- Four of these carry a drone's camera, gimbal and battery and keep motor vibration out of the picture. 6,000 a year.
- Heights are from the carried plate's underside, up positive.
- Carried plate: 3 mm thick, with a 10 mm hole. It must stay in place on the damper while the frame is being assembled.
- Fixed pin: a 6 mm stem through the middle, with a 20 mm flange at -9 mm that holds everything up.
- Fixed bracket: its foot is at +5 mm, above the plate. It measures only 6.4 x 8 mm, centred on the pin.
- Load on the most loaded one: about 14 N downward at rest, 42 N in a hard landing, and some rebound upward.
- Motors shake at roughly 80 to 130 Hz.
- Room: neighbours stand 13 mm from the axis.
- 0 to 40 °C.

The weight presses the plate down toward the pin's flange, so the soft part belongs between them, where the rubber is squeezed and not pulled. I make it a bulb, 19.6 mm across and 9 mm high, with a 6 mm bore for the stem.

Its shoulders are rounded by 3.5 mm. At first the plate rests on a narrow ring round the hole; as the load grows, the shoulder rolls into contact and the damper stiffens. That keeps it soft in flight and firmer in a landing.

A 10 mm neck fills the plate's hole, and a 13 mm lip above it snaps through and holds the plate during assembly. The lip also cushions the rebound, but not against the bare foot: at 6.4 x 8 mm that is no wider than the plate's 10 mm hole, so it would push the rubber into the hole instead of squeezing it against the plate. A stainless steel washer 15 mm across and 0.5 mm thick, with a 3.2 mm hole for the pin's screw, therefore goes between the stem and the foot. It reaches 2.5 mm past the hole all round. Even 42 N upward, 2.55 mm outside the foot's edge, would bend it to only 6 x 42 x 2.55 / (π x 6.4 x 0.5²) = 128 MPa, and plain stainless steel bears about 200.

Plate and foot are 2 mm apart, so the lip is 1.5 mm thick and the washer fills the rest. I ask the pin's designer to end the stem at +4.5 mm, 0.5 mm short of the foot, so that the screw clamps the washer. The washer is laid on the lip before the frame is lifted to the brackets, and the screw's point finds its hole.

Silicone changes little in softness from 0 to 40 °C. It is compression-moulded, and two side jaws form the neck. How well it isolates has to be tested.

CAD program (build123d, mm):

```python
"""Damper. A grommet in the cross plate, which rests on its bulb."""

from build123d import *

CROSS_T = 3
LIP_T = 1.5  # leaves 0.5 for a steel washer under the bracket's foot


def outline(corners, plane=Plane.XY):
    """A face through the corners, rounded where a radius is given."""
    points = [c[:2] for c in corners]
    if sum(a[0] * b[1] - a[1] * b[0] for a, b in zip(points, points[1:] + points[:1])) < 0:
        points.reverse()
    with BuildSketch() as sketch:
        Polygon(*points, align=None)
        for x, y, radius in (c for c in corners if len(c) == 3):
            fillet(sketch.vertices().sort_by_distance((x, y, 0))[0], radius)
    return plane * sketch.sketch.face()


with BuildPart() as damper:
    revolve(outline([(3, -9), (9.8, -9, 3.5), (9.8, 0, 3.5), (5, 0), (5, CROSS_T), (6.5, CROSS_T), (6, CROSS_T + LIP_T), (3, CROSS_T + LIP_T)], Plane.XZ), Axis.Z)

result = damper.part
```
